- Front end of a small gear motor. It mounts the motor on a block wall and carries the output shaft.
- Datum: the outer face, on the shaft's axis; depth runs inward.
- Wall: 4.8 mm pins enter 8 mm from the axis, on opposite sides. The motor should also mount turned by 90°. Kit hole: 4.9 mm, counterbored 6.2 × 0.8 mm.
- Shaft: acetal, tapering from 7.3 mm at the face to 7.46 mm at 7.8 mm depth; up to 210 rpm, dry.
- Behind, from 7.8 mm: a 1 mm cover, then a gear ring, both with 2.65 mm holes at (±8.7, ±8.7) mm. The ring must be centred on the shaft.
- Two 2.2 × 19 mm screws (heads 4.2 × 1.8 mm) pass through opposite corners. They must reach 25 mm depth, with their heads below the face.
- Torque reaction: 0.065 N m.
- Room: 24 mm square.
- Yearly need: 60,000.

The cap is also a bearing for an acetal shaft, so it is PA6, which runs better against acetal than acetal itself would. It is moulded 23.8 mm square and 7.8 mm thick, one beam deep.

Its bore is 7.6 mm in the middle and opens to both faces. The shaft has about 0.2 mm of clearance there. Four kit holes round the bore allow both mounting positions. With two pins 16 mm apart, the torque puts 4 N on each.

The screws need their heads 6 mm down to reach 25 mm. Pockets 4.5 mm wide and 6 mm deep do that in two corners. The other two corners have the same pockets, which keep the walls even. A 1.8 mm floor remains.

Two tapered pegs, 2.55 mm at the root and 4 mm long, stand behind the corners without screws. They pass the cover and enter the ring by 3 mm, which centres it.

The model, in build123d:

```python
"""Motor cap."""

import functools
import math
from build123d import *

PITCH = 8
PLAY = 0.1  # each piece stays this far inside its grid cell
BEAM_T = 7.8
HOLE_D, CBORE_D, CBORE_H = 4.9, 6.2, 0.8  # the system's pin hole
DRAFT = 0.6
SLOPE = math.tan(math.radians(DRAFT))
MOTOR_W = 23.8
MOTOR_CORNER = 3
JOURNAL_BORE = 7.6
MOTOR_SCREW_AT = 8.7
MOTOR_SCREW_SEAT = -6
CAP_PEG = (2.55, 4)
CLEAR_D = 2.4
HEAD_ROOM = 4.5
DOWN = (Align.CENTER, Align.CENTER, Align.MAX)


def turned(*profile):
    """A solid of revolution about Z from (radius, z) points."""
    with BuildPart() as body:
        with BuildSketch(Plane.XZ):
            Polygon(*profile, align=None)
        revolve(axis=Axis.Z)
    return body.part


@functools.cache
def pin_hole(beyond=PLAY):
    """The pin hole with both counterbores, narrowest in its middle."""
    seat, mouth = BEAM_T / 2 - CBORE_H, BEAM_T / 2 + beyond
    half = [(HOLE_D / 2 + SLOPE * seat, seat), (CBORE_D / 2, seat), (CBORE_D / 2 + SLOPE * (mouth - seat), mouth), (0, mouth)]
    return turned(*[(r, -z) for r, z in half[::-1]], (HOLE_D / 2, 0), *half)


def drafted(sketch, below, above):
    """A sketch on the parting plane, drawn out both ways with draft."""
    with BuildPart() as body:
        extrude(sketch, amount=above, taper=DRAFT)
        extrude(sketch, amount=-below, taper=DRAFT)
    return body.part


def post(d, height):
    """A drafted post, d across at its free end on z = 0, that widens toward height."""
    return turned((0, 0), (d / 2, 0), (d / 2 + SLOPE * abs(height), height), (0, height))


MOTOR_SCREWS = [(s * MOTOR_SCREW_AT, s * MOTOR_SCREW_AT) for s in (-1, 1)]
MOTOR_PEGS = [(s * MOTOR_SCREW_AT, -s * MOTOR_SCREW_AT) for s in (-1, 1)]
MOTOR_HOLES = [(PITCH, 0), (-PITCH, 0), (0, PITCH), (0, -PITCH)]


def cap_pockets():
    """Four pockets core the corners; two of them hold the screws' heads."""
    with BuildPart() as pockets:
        with BuildSketch():
            with PolarLocations(MOTOR_SCREW_AT * math.sqrt(2) - 2.5, 4, start_angle=45):
                SlotCenterToCenter(5, HEAD_ROOM)
        extrude(amount=MOTOR_SCREW_SEAT, taper=DRAFT)
    return pockets.part


with BuildPart() as cap:
    with BuildSketch(Plane.XY.offset(-BEAM_T / 2)) as outline:
        RectangleRounded(MOTOR_W, MOTOR_W, MOTOR_CORNER)
    add(drafted(outline.sketch, BEAM_T / 2, BEAM_T / 2))
    with Locations((0, 0, -BEAM_T / 2)):
        add(post(JOURNAL_BORE, BEAM_T) + post(JOURNAL_BORE, -BEAM_T), mode=Mode.SUBTRACT)
        with Locations(*MOTOR_HOLES):
            add(pin_hole(), mode=Mode.SUBTRACT)
    add(cap_pockets(), mode=Mode.SUBTRACT)
    with Locations(*MOTOR_SCREWS):
        Cylinder(CLEAR_D / 2, 2 * BEAM_T, mode=Mode.SUBTRACT)
    with Locations(*[(x, y, -BEAM_T) for x, y in MOTOR_PEGS]):
        Cone(CAP_PEG[0] / 2 - 0.1, CAP_PEG[0] / 2, CAP_PEG[1], align=DOWN)

result = cap.part
```
